- Holds a cable clip off a casting inside a welding robot, so that the harness keeps its place while the joints move.
- Datum: the casting's flat face and the first of its two M6 threads, which are 20 mm apart.
- The clip's M6 screw sits 88 mm out from that face, level with the first thread. The clip's seat is a plane 32 mm to one side of the line of threads, facing away from them.
- The clip has a single plain hole and no nut. Bundles are 30 or 50 mm thick, and their centre lies up to 124 mm from the casting.
- Allow a 200 N pull in any direction at the bundle's centre if the harness snags.
- Grease mist and dust; no cable may be cut by an edge.
- 3,000 a year.

Two faces at right angles are all this needs, so I saw 40 mm lengths from standard 100 × 50 × 6 steel angle and drill them. No bending or welding is needed. The 50 mm leg lies on the casting, with two 6.6 mm holes 32 mm from the angle's back. The clip sits on that back, which gives the offset asked for.

The clip's hole is threaded M6 straight through the 6 mm wall. That is six turns of thread, so nobody has to hold a nut behind the bracket. It sits 88 mm up the long leg, which goes on to 100.

A pull square to the long leg bends it at its root: 200 N × 118 mm / 240 mm³ = 98 MPa. Across the short leg's two holes it is about 150 MPa, still under the 235 MPa yield of S235. The sawn edges are deburred because cables lie beside them, and the piece is blackened.

The part in CadQuery (millimetres):

```python
"""Cable bracket. The casting's face is z = 0, its first thread is at x = 32, y = 10, and the clip's seat is x = 0, facing -x."""

import cadquery as cq

CLEAR = {3: 3.4, 4: 4.5, 5: 5.5, 6: 6.6, 8: 9, 10: 11, 12: 14, 16: 17.5, 20: 22}
BRACKET, BRACKET_HOLES, BRACKET_TAP = (100, 50, 6, 40), [(32, 10), (32, 30)], (10, 88)  # EN 10056 angle: legs, wall, length; x, y; y, z

high, foot, wall, long = BRACKET
bracket = (
    cq.Workplane("XZ")
    .polyline([(0, 0), (foot, 0), (foot, wall), (wall, wall), (wall, high), (0, high)])
    .close()
    .extrude(-long)
    .copyWorkplane(cq.Workplane("XY"))
    .pushPoints(BRACKET_HOLES)
    .circle(CLEAR[6] / 2)
    .cutBlind(wall)
    .copyWorkplane(cq.Workplane("YZ"))
    .pushPoints([BRACKET_TAP])
    .circle(6 / 2)
    .cutBlind(wall)
)

result = bracket
```
